- Holds a floating piston on its shaft and gives a lock pin something to catch when the valve is shut.
- Datum: the rear face, against the piston's hub and the end of the shaft's 9.8 mm journal.
- Shaft: an M8 stud reaching 12 mm ahead of the datum.
- The nut works in a blind recess 17 mm across, whose floor is 24.3 mm ahead of the datum when shut. It can be turned only from its front end.
- Lock pin: 8 mm across, crossing towards the axis, its centre 15.65 mm ahead of the datum. Its tip rests 6.2 mm from the axis and can lift 2.5 mm. The arriving nut must lift it.
- Load: 1,220 N from the piston, 1,300 N against the pin.

A long nut with a head at its far end does both jobs. It is 23.8 mm long, which leaves 0.5 mm to the recess floor.

The body is 12 mm across, and the pin's tip comes to rest 0.2 mm above it. The head is 16 mm across, so 1.8 mm of pin stands behind its square rear edge, with under 0.2 mm of slack. The front of the head is a cone, 2 mm of rise over 3 mm of length, that lifts the pin on arrival.

Turned 17-4PH stands the pin's knocks on that edge. Round the thread the section is about 63 mm², so 1,300 N is 21 MPa of straight pull. The pin bears on one side only, about 7.1 mm off the axis, so 9,230 Nmm of bending on a section modulus of 136 mm³ adds 68 MPa. The sum, about 89 MPa, is far below the 1,000 MPa yield of bar aged to H1025. The M8 thread is 14 mm deep, for a 12 mm stud.

No spanner fits beside the head, so a 5 mm hexagon is broached right through and turned with a key from the front.

CAD program (build123d, mm):

```python
"""Piston nut. Its head is the catch of the shut lock.

z = 0 is the front end and z runs to the rear: the brief's datum, the rear face, is at z = 23.8.
"""

from build123d import *

PITCH = {2: 0.4, 3: 0.5, 5: 0.8, 6: 1, 8: 1.25}
CORE = {2: 1.6, 3: 2.5, 5: 4.2, 6: 5, 8: 6.8}
CAP_L = 24
FRONT_CHANNEL = 2
HUB_X0 = CAP_L + FRONT_CHANNEL
SHAFT_D = 12
NUT_X, NUT_HEAD_D, NUT_HEAD_L, NUT_RAMP, NUT_THREAD, NUT_KEY = 2.2, 16, 4, 3, 14, 5


def turned(*section):
    with BuildPart(mode=Mode.PRIVATE) as part:
        with BuildSketch(Plane.XZ):
            Polygon(*section, align=None)
        revolve(axis=Axis.Z)
    return part.part


def drilled_depth(d, thread):
    return thread + 2 * PITCH[d]


def tapped(d, thread):
    CounterBoreHole(CORE[d] / 2, d / 2, thread, drilled_depth(d, thread))


def hex_socket(af, top, depth):
    with BuildSketch(Plane.XY.offset(top), mode=Mode.PRIVATE) as socket:
        RegularPolygon(af / 2, 6, major_radius=False)
    extrude(socket.sketch, -depth, mode=Mode.SUBTRACT)


length = HUB_X0 - NUT_X
with BuildPart() as nut:
    add(turned((0, 0), (SHAFT_D / 2, 0), (NUT_HEAD_D / 2, NUT_RAMP), (NUT_HEAD_D / 2, NUT_HEAD_L),
               (SHAFT_D / 2, NUT_HEAD_L), (SHAFT_D / 2, length), (0, length)))
    with Locations((0, 0, length)):
        tapped(8, NUT_THREAD)
    hex_socket(NUT_KEY, length, length)

result = nut.part
```
